- Holds an idler pulley's bearing, shield and washer on a cast aluminium arm. Tightened to 40 N m, about 20 kN.
- Datum: the washer's top face, depths downward.
- Washer: 35.6 mm across, 10.5 mm bore, with a conical mouth from 13.6 mm, 2.6 mm deep.
- Arm: M10 x 1.5 thread from depth 25.5 to 42.5, with a clear 10.5 mm hole above it. At least 15 mm of thread should engage.
- An engine bracket lies 5.5 mm above the datum.
- Constant vibration, spray, up to 100 °C.
- 30,000 a year.

With 5.5 mm of room above the washer, a normal hexagon head won't fit. I use a flat head, 22 mm across and 3.5 mm high, with an internal six-lobe socket, size 50.

The socket is 4.3 mm deep, so it runs 0.8 mm below the head. A 10 mm shank would leave about 0.5 mm of wall round it there. The conical neck, 13 mm at the top, makes that 1.6 mm and sits in the washer's mouth.

The bolt is 42 mm long, so 16.5 mm lies in the arm's thread, 15.5 mm of it behind the chamfered point. The wide head presses on the washer at about 93 MPa.

It is cold-headed from 23MnB4 with a rolled thread, hardened to class 10.9, zinc-plated and then baked, since plating can embrittle steel this hard.

Nothing in the bolt's shape keeps vibration from turning it loose, so its thread gets a medium-strength anaerobic thread locker, rated to 150 °C, before it is screwed into the arm. The bolt is tightened while the locker is wet, and the locker then needs at least a day to cure before the pulley runs.

CAD program (CadQuery, mm):

```python
"""Pulley bolt."""

from math import cos, radians, sin
import cadquery as cq

BOLT_HEAD_D, BOLT_HEAD_H = 22, 3.5
LOBES_OUT, LOBES_IN, LOBE_R, SOCKET_DEPTH = 8.95, 6.45, 0.8, 4.3  # six-lobe socket, ISO 10664 size 50
BOLT_D = 10  # M10, screwed in with thread locker
BOLT_LENGTH = 42
POINT = 1
NECK_D = 13
NECK = 2.6


def polar(r, angle):
    return r * cos(radians(angle)), r * sin(radians(angle))


def lobe_end(angle, side):
    """Where the lobe at an angle meets the hollow before (side -1) or after it (side 1)."""
    x, y = polar(LOBES_OUT / 2 - LOBE_R, angle)
    dx, dy = polar(LOBE_R, angle + side * 68)
    return x + dx, y + dy


def six_lobes():
    lobes = cq.Workplane("XY", origin=(0, 0, BOLT_HEAD_H)).moveTo(*lobe_end(0, -1))
    for angle in range(0, 360, 60):
        lobes = (
            lobes
            .threePointArc(polar(LOBES_OUT / 2, angle), lobe_end(angle, 1))
            .threePointArc(polar(LOBES_IN / 2, angle + 30), lobe_end(angle + 60, -1))
        )
    return lobes.close()


def bolt_head():
    """From the neck, round the head, to the middle of the socket."""
    r, floor, core = BOLT_HEAD_D / 2, BOLT_HEAD_H - SOCKET_DEPTH, LOBES_IN / 2 - 0.1
    return [(BOLT_D / 2, -NECK), (NECK_D / 2, 0), (r - 0.3, 0), (r, 0.3), (r, BOLT_HEAD_H - 0.4), (r - 0.4, BOLT_HEAD_H),
            (LOBES_OUT / 2 + 0.2, BOLT_HEAD_H), (core, BOLT_HEAD_H - 0.7), (core, floor), (0, floor - 0.9)]


r = BOLT_D / 2
bolt = (
    cq.Workplane("XZ")
    .polyline([(0, -BOLT_LENGTH), (r - POINT, -BOLT_LENGTH), (r, POINT - BOLT_LENGTH), *bolt_head()])
    .close()
    .revolve(360, (0, 0, 0), (0, 1, 0))
    .cut(six_lobes().extrude(-SOCKET_DEPTH))
)

result = bolt
```
